We want a small bright, silvery accent on the right upper corner of a glossy black eyeglass front. It is decoration only and carries no load, but fingers and cleaning cloths will rub it for years.

Take the accent's middle on the front's surface as datum, with x outboard, y back and z up. The surface there is nearly flat; it faces forward, turned 14.4 degrees outboard and 3.6 degrees up. You may use a field 6 mm wide and 4 mm high, centred on the datum. The front is polycarbonate, which crazes under lasting stress, and can take recesses and holes made along y. A hidden metal insert starts 2.9 mm behind the datum; keep 1 mm of plastic in front of it. Nothing may show how the accent is held. Quantity: 200,000 a year.

A solid metal piece outlasts foil or paint on a rubbed corner. Zinc die casting gives plate, ribs and pins in one shot, and copper, nickel and chrome plating gives the shine.

The plate is a tapered four-sided shape of about 4.8 x 2.8 mm, widening outboard, and 0.8 mm thick. It lies parallel to the tilted surface and is set 0.3 mm into it, which hides its lower edge. Four V flutes fan across the show face and leave five ribs. They deepen outboard to about 0.19 mm, so some 0.6 mm of plate remains beneath.

Two 0.85 mm pins locate it and stop it turning. They run straight back along y, not square to the plate, so that they enter holes made in that direction. Both end 1.6 mm behind the datum, with 0.15 mm chamfers. They are meant for loose 1 mm holes and epoxy, since pressed pins would stress the polycarbonate.

CAD program (FreeCAD, mm):

```python
"""Right stud."""

from math import sin, sqrt, tan

import FreeCAD as App
import Part
from FreeCAD import Vector

EYE_X = 35.4
FACE_R = 260  # front, back and lenses lie on spheres about one centre
STUD_AT = (29.1, 16.4)
STUD = [(-2.2, -1.1), (1.5, -1.1), (2.8, 1.8), (-2.2, 0.4)]
STUD_T, STUD_SUNK, STUD_CORNER_R = 0.8, 0.3, 0.2
STUD_RIBS, FLUTE_DEPTHS = 5, (0.08, 0.2)  # the V flutes between the ribs deepen outward
STUD_PINS, PIN_LENGTH, PIN_CHAMFER = [(-1.2, -0.2), (0.8, 0)], 1.6, 0.15
PIN_HOLE = 1
PIN_PLAY = 0.15
CENTRE = Vector(-EYE_X, FACE_R, 0)


def on_ball(x, z):
    return Vector(x, FACE_R - sqrt(FACE_R**2 - (x + EYE_X) ** 2 - z**2), z)


STUD_SEAT = on_ball(*STUD_AT)
STUD_NORMAL = (STUD_SEAT - CENTRE).normalize()
STUD_X_DIR = Vector(0, 0, 1).cross(STUD_NORMAL).normalize()
STUD_Y_DIR = STUD_NORMAL.cross(STUD_X_DIR)


def rounded_face(corners, radius):
    arcs = []
    for i, corner in enumerate(corners):
        to_last = (corners[i - 1] - corner).normalize()
        to_next = (corners[(i + 1) % len(corners)] - corner).normalize()
        half = to_last.getAngle(to_next) / 2
        reach = radius / tan(half)
        middle = corner + (to_last + to_next).normalize() * (radius / sin(half) - radius)
        arcs.append((corner + to_last * reach, middle, corner + to_next * reach))

    edges = []
    for i, arc in enumerate(arcs):
        edges.append(Part.LineSegment(arcs[i - 1][2], arc[0]).toShape())
        edges.append(Part.Arc(*arc).toShape())
    return Part.Face(Part.Wire(edges))


def make_right_stud():
    back = STUD_NORMAL * -STUD_SUNK
    through = Vector(0, -STUD_T, 0)

    # the plate leans: its outline is tilted, its sides run along Y
    corners = [back + STUD_X_DIR * x + STUD_Y_DIR * y for x, y in STUD]
    outline = rounded_face(corners, STUD_CORNER_R)
    stud = outline.extrude(through)

    low_in, low_out, high_out, high_in = [corner + through for corner in corners]
    for k in range(1, STUD_RIBS):
        start = low_in + (high_in - low_in) * (k / STUD_RIBS)
        end = low_out + (high_out - low_out) * (k / STUD_RIBS)
        sections = []
        for share, depth in zip((-0.1, 1.1), FLUTE_DEPTHS):
            middle = start + (end - start) * share
            across, deep = STUD_Y_DIR * depth, STUD_NORMAL * depth
            sections.append(
                Part.makePolygon(
                    [middle + across, middle + deep, middle - across, middle - deep, middle + across]
                )
            )
        stud = stud.cut(Part.makeLoft(sections, True))

    # the pins end on the tilted back of the plate
    behind = outline.extrude(Vector(0, 2 * PIN_LENGTH, 0))
    for x, z in STUD_PINS:
        pin = Part.makeCylinder(
            (PIN_HOLE - PIN_PLAY) / 2,
            2 * PIN_LENGTH,
            Vector(x, -PIN_LENGTH, z),
            Vector(0, 1, 0),
        )
        stud = stud.fuse(pin.common(behind))

    pin_ends = [edge for edge in stud.Edges if edge.CenterOfMass.y > PIN_LENGTH - 0.01]
    return stud.makeChamfer(PIN_CHAMFER, pin_ends)


result = make_right_stud()
Part.show(result)
```
